This part carries the motor, sensor and gear axes of a small steering servo. Sizes in mm; x from the middle, z from the servo's base.
- Covers join at z = 2.2 (outline 34.8 x 16.1) and 16.8 (34.5 x 15.8), drawn together by four 1.4 screws on 31.6 x 13.
- Motor: 12 x 15, x = 8.3, face at z = 16.6; boss 4 x 0.6; two 1.4 face holes 8 apart across; 2.3 mN m. Its 3.1 pinion reaches z = 18.7.
- Two 1.2 steel pins, their upper ends held in the top cover from z = 27.55: x = 1.2, gears from z = 17.6, 51 N at z = 22 and 27 N at z = 25.6; x = 8.55, gear from z = 22, 27 N at z = 25.6.
- A 12.3 wheel drops onto the first pin, to z = 17.6. The second pin's gear is hollow: 5.7 wide up to z = 19.2, 5 from 19.7 to 21.5.
- Output gear: x = -8.2, bore 4.4, z = 19 to 22.3; its upper journal runs in the top cover.
- Sensor: 9 x 9 x 3.6 under it, 2.5 shaft upward, two 1.4 screws with 4.2 washer heads, 11.9 apart.
- Board: 18.2 x 14, x = -7.1, top at z = 6.2; its two corners at -x are notched 2.2 x 2.3 for the screw columns.
- Lead seal: 5.1 x 2.45, z = 2.4, end wall at -x.
- Dusty, damp; 100,000 a year.

Everything that must line up hangs on one deck, 0.8 mm thick, so one moulding in PA6-GF30 sets all the axes. Its edge rises 0.6 mm above the upper seam as a spigot that centres the top cover.

The second pin stands almost over the motor's shaft. A hood therefore arches over the pinion, 0.2 mm clear of it, and holds the pin 1.6 mm deep in a boss. The hood is cut away toward the large wheel, which passes it with 0.1 mm to spare. The first pin sits 2.7 mm deep in the deck and a thick rib under it.

The output gear runs on a 4.32 mm post, braced by three ribs and bored so that the sensor's shaft never touches it. Two pegs in the motor's face holes take its torque, and a curved partition with two ribs cradles the can with room for glue: 0.03 mm at the deck, which the draft widens to 0.1 at the mouth. The sensor's screw bosses stop 0.1 mm short, so that the heads clamp its body. Walls are 0.9 mm with 0.55 degrees of draft.

The part in build123d (millimetres):

```python
"""Middle case."""

import math
from collections import namedtuple
from build123d import *

LENGTH = 34.5
WIDTH = 15.8
CORNER_R = 1.2
LOWER_SEAM, UPPER_SEAM = 2.2, 16.8
DRAFT = 0.55
WALL, RIB, INNER_R = 0.9, 0.8, 0.3
DECK_UNDER = 16.6
DECK_Z = 17.4
LIP_HEIGHT, LIP_PLAY, LEAD_IN = 0.7, 0.05, 0.3
PILOT_FIT = 0.02
POST_FIT = 0.08  # the output on the deck's post, where both faces are moulded
SPIGOT_PLAY, SLIP = 0.02, 0.12  # a side: the top cover on the deck, and what only passes through
GAP = 0.3
EAR_Z = 20.5
SCREW_PITCH = (31.6, 13)
SCREW_CLEAR_D = 1.6
COLUMN_R = 1.6
OUTPUT_X = -8.2
OUTPUT_CENTRES, TRAIN_CENTRES, MOTOR_CENTRES = 9.4, 7.35, 7.1  # each from the middle pin
MIDDLE_X = OUTPUT_X + OUTPUT_CENTRES
OUTER_X, MOTOR_X = MIDDLE_X + TRAIN_CENTRES, MIDDLE_X + MOTOR_CENTRES
Teeth = namedtuple("Teeth", "module count shift extra addendum")
FIRST_WHEEL = Teeth(0.3, 39, -0.05, -0.2, 1)
FIRST_Z = 17.6
THRUST_D = 2.9
PIN_D, PIN_PRESS, PIN_LEAD_IN = 1.2, 0.01, 0.15
MIDDLE_PIN_Z = 14.9
OUTER_PIN_Z = 20.4
HOOD_R, HOOD_ROOM_R, HOOD_CHAMFER, HOOD_UNDER, HOOD_TOP, HOOD_BOSS_TOP = 2.6, 1.8, 0.5, 18.9, 19.7, 22
HOOD_PASS = 0.1  # between the hood's open side and the first wheel, which drops past it
OUTPUT_Z = 19
POST_BORE, POST_TOP = 4.4, 22.3  # lower journal, on a post of the deck
POST_D = POST_BORE - POST_FIT
MOTOR_D = 12
MOTOR_BOSS_D = 4
MOTOR_HOLE_PITCH = 8
PEG_D = 1.3
PEG_HEIGHT = 0.7
CRADLE_Z = 8.5
GLUE_GAP = 0.03
POT_SIZE = 9
POT_THICK = 3.6
POT_SHAFT_D = 2.5
POT_Z = DECK_UNDER - POT_THICK
POT_SCREW_PITCH = 11.9
POT_SCREW_D = 1.4
POT_PILOT_D = 1.2
POT_SCREW_X = [OUTPUT_X + side * POT_SCREW_PITCH / 2 for side in (-1, 1)]
POT_RIB_PITCH, POT_NIP = 4.4, 0.1  # the screws' bosses are short by the nip, so that the heads clamp the body
BOARD_X, BOARD_Z, BOARD_SIZE, BOARD_THICK = -7.1, 5.4, (18.2, 14), 0.8
BOARD_REST_X, BOARD_REST_Y = (-12.7, -1.4), 5.9
LEAD_Z = 2.4
GROMMET_R = 0.7
GROMMET_NOTCH = (4.9, 2.2)  # smaller than the neck: the closed case squeezes its wall by a fifth, onto the lead
UP = (Align.CENTER, Align.CENTER, Align.MIN)
DOWN = (Align.CENTER, Align.CENTER, Align.MAX)


def level(z):
    return Plane.XY.offset(z)


def lean(z):
    """How far the draft sets the case's sides in at height z. They swell toward the lower seam and, on the top cover, toward its mounting ears at EAR_Z."""
    widest = EAR_Z if z >= UPPER_SEAM else LOWER_SEAM
    return (abs(z - widest) - abs(UPPER_SEAM - widest)) * math.tan(math.radians(DRAFT))


def plan(z, inset=0.0, column_r=0.0):
    """The case's outline at height z, set in by inset and notched for the four screw columns."""
    back = lean(z) + inset
    with BuildSketch(level(z)) as outline:
        if column_r:
            Rectangle(LENGTH - 2 * back, WIDTH - 2 * back)
            with GridLocations(*SCREW_PITCH, 2, 2):
                Circle(column_r, mode=Mode.SUBTRACT)
        else:
            RectangleRounded(LENGTH - 2 * back, WIDTH - 2 * back, CORNER_R - back)
    return outline.sketch


def tip_radius(teeth):
    return teeth.module * (teeth.count / 2 + teeth.addendum + teeth.shift)


def grommet_section(x, size):
    """A rounded section of the grommet, square to the lead."""
    with BuildSketch(Plane(origin=(x, 0, LEAD_Z), x_dir=(0, 1, 0), z_dir=(1, 0, 0))) as section:
        RectangleRounded(*size, GROMMET_R)
    return section.sketch


END_X = -LENGTH / 2 + lean(LEAD_Z)  # outer face of the wall that the lead passes

ledge_z = DECK_UNDER - LIP_HEIGHT
cradle_r, pilot_r, seat_r = MOTOR_D / 2 + GLUE_GAP, (MOTOR_BOSS_D + PILOT_FIT) / 2, (PIN_D - PIN_PRESS) / 2
with BuildPart() as room:  # motor and electronics bay
    extrude(plan(LOWER_SEAM, WALL, COLUMN_R), ledge_z - LOWER_SEAM, taper=DRAFT)
    chamfer(room.edges().group_by(Axis.Z)[-1], INNER_R)
    extrude(plan(ledge_z, 2 * WALL, COLUMN_R + WALL), LIP_HEIGHT, taper=DRAFT)
    # Curved partition and two ribs that cradle the motor, with a lead-in
    with BuildSketch(level(DECK_UNDER)):
        with Locations((MOTOR_X, 0)):
            Circle(cradle_r + WALL)
            with Locations((-cradle_r / 2, 0)):
                Rectangle(MOTOR_D, WIDTH, align=(Align.MAX, Align.CENTER), mode=Mode.INTERSECT)
                Rectangle(WALL, WIDTH, align=(Align.MAX, Align.CENTER))
            for side in (1, -1):
                Rectangle(MOTOR_D - 2, WALL, rotation=side * 41, align=(Align.MIN, Align.CENTER))
            Circle(cradle_r, mode=Mode.SUBTRACT)
    extrude(amount=CRADLE_Z - DECK_UNDER, taper=DRAFT, mode=Mode.SUBTRACT)
    with Locations((MOTOR_X, 0, CRADLE_Z)):
        Cone(cradle_r + WALL / 2, cradle_r, WALL, align=UP)
    # Pegs that clock the motor
    with Locations((MOTOR_X, 0, DECK_UNDER)), GridLocations(0, MOTOR_HOLE_PITCH, 1, 2):
        Cone(PEG_D / 2 - PIN_LEAD_IN, PEG_D / 2, PEG_HEIGHT, align=DOWN, mode=Mode.SUBTRACT)
    # Bosses for the potentiometer's screws. A thin rib ties one to the end wall; the other runs on to the partition and holds the middle pin
    with BuildSketch(level(DECK_UNDER)):
        for x, end, width in zip(POT_SCREW_X, (-LENGTH / 2, MOTOR_X - cradle_r - WALL / 2), (0.6 * WALL, 2 * POT_SCREW_D)):
            with Locations((x, 0)):
                Circle(POT_SCREW_D)
            with Locations(((x + end) / 2, 0)):
                Rectangle(abs(end - x), width)
    extrude(amount=POT_NIP - POT_THICK, taper=DRAFT, mode=Mode.SUBTRACT)
    # Ribs that close on the potentiometer, with a lead-in; that the board lies against; and that keep the board off the motor
    for places, reach, bottom in (
        ([OUTPUT_X + side * POT_RIB_PITCH / 2 for side in (1, -1)], POT_SIZE / 2, POT_Z + 1),
        (BOARD_REST_X, BOARD_REST_Y, BOARD_Z + BOARD_THICK),
        ([BOARD_X + (BOARD_SIZE[0] + WALL) / 2 + SLIP], BOARD_REST_Y, BOARD_Z - GAP),
    ):
        with BuildSketch(level(DECK_UNDER)):
            with Locations(*[(x, side * (reach + WIDTH / 2) / 2) for x in places for side in (1, -1)]):
                Rectangle(WALL, WIDTH / 2 - reach)
        extrude(amount=bottom - DECK_UNDER, taper=DRAFT, mode=Mode.SUBTRACT)
    with BuildSketch(level(POT_Z + 1)):
        with Locations((OUTPUT_X, 0)):
            Rectangle(POT_RIB_PITCH + 3 * WALL, POT_SIZE + 2 * LEAD_IN)
    extrude(amount=2 * LEAD_IN, taper=30)

with BuildPart() as hood:
    with Locations((OUTER_X, 0, DECK_Z)):
        Cylinder(HOOD_R, HOOD_TOP - DECK_Z, align=UP)
    chamfer(hood.edges().group_by(Axis.Z)[-1], HOOD_CHAMFER)
    with BuildSketch(level(HOOD_TOP)):
        with Locations((OUTER_X, 0)):
            Circle(THRUST_D / 2)
    extrude(amount=HOOD_BOSS_TOP - HOOD_TOP, taper=DRAFT)
    split(bisect_by=Plane(origin=(MIDDLE_X + tip_radius(FIRST_WHEEL) + HOOD_PASS, 0, HOOD_UNDER), z_dir=(1, 0, -math.tan(math.radians(DRAFT)))))
    with Locations((MOTOR_X, 0, DECK_Z)):
        Cylinder(HOOD_ROOM_R, HOOD_UNDER - DECK_Z, align=UP, mode=Mode.SUBTRACT)

with BuildPart() as case:
    extrude(plan(LOWER_SEAM), UPPER_SEAM - LOWER_SEAM, taper=DRAFT)
    # Gear deck: its edge is the spigot for the top cover
    extrude(plan(UPPER_SEAM, WALL + SPIGOT_PLAY, COLUMN_R + LIP_PLAY), DECK_Z - UPPER_SEAM, taper=10)
    add(room.part, mode=Mode.SUBTRACT)
    # Ribbed post, the output gear's lower journal
    with Locations((OUTPUT_X, 0, DECK_Z)):
        Cylinder(POST_D / 2, POST_TOP - DECK_Z, align=UP)
    chamfer(case.edges().group_by(Axis.Z)[-1], 0.2)
    with BuildSketch(level(DECK_Z)):
        with Locations((OUTPUT_X, 0)), PolarLocations(0, 3, start_angle=90, angular_range=270):
            Rectangle(WIDTH / 2 - WALL - GAP, RIB, align=(Align.MIN, Align.CENTER))
    extrude(amount=OUTPUT_Z - GAP - DECK_Z, taper=DRAFT)
    # Thrust pad for the first gear
    with Locations((MIDDLE_X, 0, DECK_Z)):
        Cylinder(THRUST_D / 2, FIRST_Z - DECK_Z, align=UP)
    # Pilot for the motor's boss, and the hood over its pinion, open toward the first gear, with the outer pin's boss on top
    with Locations((MOTOR_X, 0, DECK_UNDER)):
        Cylinder(pilot_r, DECK_Z - DECK_UNDER, align=UP, mode=Mode.SUBTRACT)
        Cone(pilot_r + LEAD_IN, pilot_r, PIN_LEAD_IN, align=UP, mode=Mode.SUBTRACT)
    add(hood.part)
    # Holes: potentiometer shaft, pin seats, potentiometer screws, case screws
    with Locations((OUTPUT_X, 0, DECK_UNDER)):
        Cylinder(POT_SHAFT_D / 2 + SLIP, POST_TOP - DECK_UNDER, align=UP, mode=Mode.SUBTRACT)
        Cone(POT_SHAFT_D / 2 + SLIP + LEAD_IN, POT_SHAFT_D / 2 + SLIP, LEAD_IN, align=UP, mode=Mode.SUBTRACT)
    for x, bottom, top in ((MIDDLE_X, MIDDLE_PIN_Z, FIRST_Z), (OUTER_X, OUTER_PIN_Z, HOOD_BOSS_TOP)):
        with Locations((x, 0, top)):
            Cylinder(seat_r, top - bottom, align=DOWN, mode=Mode.SUBTRACT)
            Cone(seat_r, seat_r + PIN_LEAD_IN, PIN_LEAD_IN, align=DOWN, mode=Mode.SUBTRACT)
    with Locations(*[(x, 0, POT_Z + POT_NIP) for x in POT_SCREW_X]):
        Cylinder(POT_PILOT_D / 2, POT_THICK - POT_NIP, align=UP, mode=Mode.SUBTRACT)
        Cone(POT_SCREW_D / 2 + 0.05, POT_PILOT_D / 2, PIN_LEAD_IN, align=UP, mode=Mode.SUBTRACT)
    with Locations((0, 0, LOWER_SEAM)), GridLocations(*SCREW_PITCH, 2, 2):
        Cylinder(SCREW_CLEAR_D / 2, UPPER_SEAM - LOWER_SEAM, align=UP, mode=Mode.SUBTRACT)
    # Upper part of the grommet's notch
    extrude(grommet_section(END_X - LEAD_IN, GROMMET_NOTCH), 2 * WALL, mode=Mode.SUBTRACT)

result = case.part
```
